Seen from below, the carriage of a ceiling stand is a raw steel plate full of screw heads. Hide it. Datum: the plate's underside and its middle, z up.

The plate is 680 (x) by 860 (y) and 20 thick. A fixed drum, 610 in diameter, hangs from it. The drum's flange is 670 across and 18 thick. Twelve M10 screws hold it on a circle of 644; their heads end at z = -28. Four posts with M5 threads end at z = -30, at x = 300 and y = 360 each way.

The carriage travels under sheet covers whose underside is at z = 40. A cable rod swings past below, with its highest point at z = -36. The part carries only itself and is wiped now and then. It hangs over patients, so it must resist flame and stay up. 150 a year.

Between the screw heads at -28 and the rod at -36 there are 8 mm for the wall and its screws. The cover's inner face rests on the posts at -30, 2 below the heads. With a 3 mm wall it ends at -33. Low button heads end at -35.75, which leaves only 0.25 above the rod and is to be checked on the stand.

It is a shallow tray of flame-retardant ABS, vacuum-formed, with 3° of draft on the sides. The rim measures 704 x 900 and rises to z = 24. That hides the plate's edge, and leaves 16 to the covers above.

The round opening is 624: 7 of air round the drum, yet small enough to hide the M10 heads, which begin at 628. Beside the opening the tray narrows to about 37, and the turned-up side stiffens it there. Four M5 screws hold it up. They have a dry nylon patch on the thread: liquid threadlocker that runs down onto the ABS cracks it round the holes, and the tray could fall. So none goes on these screws. The drum is in the way of lifting the tray off sideways, so it goes on before the drum's load is hung.

The part in FreeCAD (millimetres):

```python
"""Carriage cover."""

import math
import FreeCAD as App
import Part
from FreeCAD import Vector

SKIN = 3
PAST = 8
PLATE_T = 20
CARRIAGE_COVER = (704, 900)
SPACER = 30
DRUM_R = 305


def tan(angle):
    return math.tan(math.radians(angle))


def rounded_rectangle(length, width, corner, z):
    """A centred rectangle with round corners, as a wire at height z."""
    x, y = length / 2 - corner, width / 2 - corner
    arcs = []
    for i, (u, v) in enumerate([(x, y), (-x, y), (-x, -y), (x, -y)]):
        angles = [math.radians(90 * i + a) for a in (0, 45, 90)]
        arcs.append([Vector(u + corner * math.cos(a), v + corner * math.sin(a), z) for a in angles])
    edges = []
    for i, arc in enumerate(arcs):
        edges.append(Part.Arc(*arc).toShape())
        edges.append(Part.LineSegment(arc[2], arcs[(i + 1) % 4][0]).toShape())
    return Part.Wire(edges)


def tub(length, width, corner, z0, z1, draft, edge, wall=0):
    """A tapered tray from its rim at z0 to its rounded crown at z1; with a wall, the room inside it."""
    way = math.copysign(1, z1 - z0)
    crown = z1 - way * wall
    sections = []
    for z in (z0 - way * PAST * bool(wall), crown):
        less = wall / math.cos(math.radians(draft)) + (z - z0) * way * tan(draft)
        sections.append(rounded_rectangle(length - 2 * less, width - 2 * less, corner - wall, z))
    body = Part.makeLoft(sections, True, True)
    edges = [e for e in body.Edges if abs(e.CenterOfMass.z - crown) < 0.01]
    return body.makeFillet(edge - wall, edges)


def barrel(d, z0, z1, x=0, y=0):
    return Part.makeCylinder(d / 2, abs(z1 - z0), Vector(x, y, min(z0, z1)))


def four(x, y):
    return [(i * x, j * y) for i in (-1, 1) for j in (-1, 1)]


CLEARANCE = {3: 3.4, 4: 4.5, 5: 5.5, 6: 6.6, 8: 9, 10: 11, 12: 13.5}  # ISO 273, medium


def carriage_body(wall=0):
    return tub(*CARRIAGE_COVER, 22, PLATE_T + 4, -SPACER - SKIN, 3, 14, wall)


CARRIAGE_COVER_SCREWS = four(300, 360)  # with a dry nylon patch; liquid threadlocker cracks ABS

cover = carriage_body()
cover = cover.cut(carriage_body(SKIN))
cover = cover.cut(barrel(2 * DRUM_R + 14, -50, 0))
for x, y in CARRIAGE_COVER_SCREWS:
    cover = cover.cut(barrel(CLEARANCE[5], -SPACER - SKIN - 2, -SPACER + 1, x, y))

result = cover
Part.show(result)
```
